A toothed pulley tilts a pair of rotors on a drone. One of these goes on each face of the pulley, to keep the belt on. The pair must also stop the tilt mechanically if the servo overruns.

Datum: the pulley's axis, with x through its two M3 threads, which lie opposite each other at radius 12.4.
- Pulley hub 16 mm in diameter; tooth tips 35.5 mm; back of the belt 37.9 mm.
- The pulley has eight more holes, 6 mm wide, on the same circle, at steps of 36 degrees.
- Two fixed posts, 6 mm in diameter, run past both faces at radius 23.5. At mid-travel they stand at 35.5 and 180.5 degrees, within 2 degrees.
- Working travel 110 degrees, which the stop must not shorten.
- Stall torque 10 N m, shared by the two pieces.

Make 80 a year.

Guiding the belt takes only a disc, so the stop is added as a lug in the same flat outline: 1.5 mm 6061 sheet, laser cut, with the two screw holes drilled in a jig.

The disc is 38.2 mm, just over the belt's back. The lug points at 108 degrees, midway between the posts, is 5 mm wide and reaches to radius 24.5. It touches a post 13.5 degrees short of the post's centre, so the travel is 145 - 27 = 118 degrees. That leaves at least 2 degrees beyond each end of the tilt.

At stall the posts push with 10/0.0229 = 440 N, 220 N on each lug. The root then sees 220 x 3.75 / 6.25 = 130 MPa. One lug alone would see 260, close to yield, so both flanges carry one. Fillets of 3 mm ease the root.

The 16.15 mm centre hole locates it on the hub. Eight 5.5 mm holes follow the pulley's and save weight.

The model, in CadQuery:

```python
"""Pulley flange. One on each side of a shaft pulley guides the belt; their lugs are the stop."""

import math
import cadquery as cq

SLOT_PLAY = 0.15
SHAFT_FLANGE_D = 38.2
SHAFT_FLANGE_T = 1.5
SHAFT_HUB_D = 16
PULLEY_HOLE_D = 6
PULLEY_HOLE_R = 12.4
ARM_SCREW_HOLE = 3.1
LUG_TURN = 18
LUG_W = 5
LUG_R = 24.5
LUG_FILLET = 3


def sin(degrees):
    return math.sin(math.radians(degrees))


def cos(degrees):
    return math.cos(math.radians(degrees))


def polar(radius, degrees, centre=(0, 0)):
    return (centre[0] + radius * cos(degrees), centre[1] + radius * sin(degrees))


def in_lug_corner(edge):
    at = edge.Center()
    return abs(math.hypot(at.x, at.y) - SHAFT_FLANGE_D / 2) < 0.01 and at.y > 1


PULLEY_HOLES, FLANGE_SCREWS = ([polar(PULLEY_HOLE_R, 36 * k) for k in range(10) if (k % 5 == 0) == tapped] for tapped in (False, True))

lug = (
    cq.Workplane("XY")
    .center(0, LUG_R / 2)
    .rect(LUG_W, LUG_R)
    .extrude(SHAFT_FLANGE_T)
    .rotate((0, 0, 0), (0, 0, 1), LUG_TURN)
)

flange = (
    cq.Workplane("XY")
    .circle(SHAFT_FLANGE_D / 2)
    .extrude(SHAFT_FLANGE_T)
    .union(lug)
    .edges("|Z")
    .filter(in_lug_corner)
    .fillet(LUG_FILLET)
    .faces(">Z")
    .workplane(origin=(0, 0, 0))
    .hole(SHAFT_HUB_D + SLOT_PLAY)
    .pushPoints(PULLEY_HOLES)
    .hole(PULLEY_HOLE_D - 0.5)
    .pushPoints(FLANGE_SCREWS)
    .hole(ARM_SCREW_HOLE)
)

result = flange
```
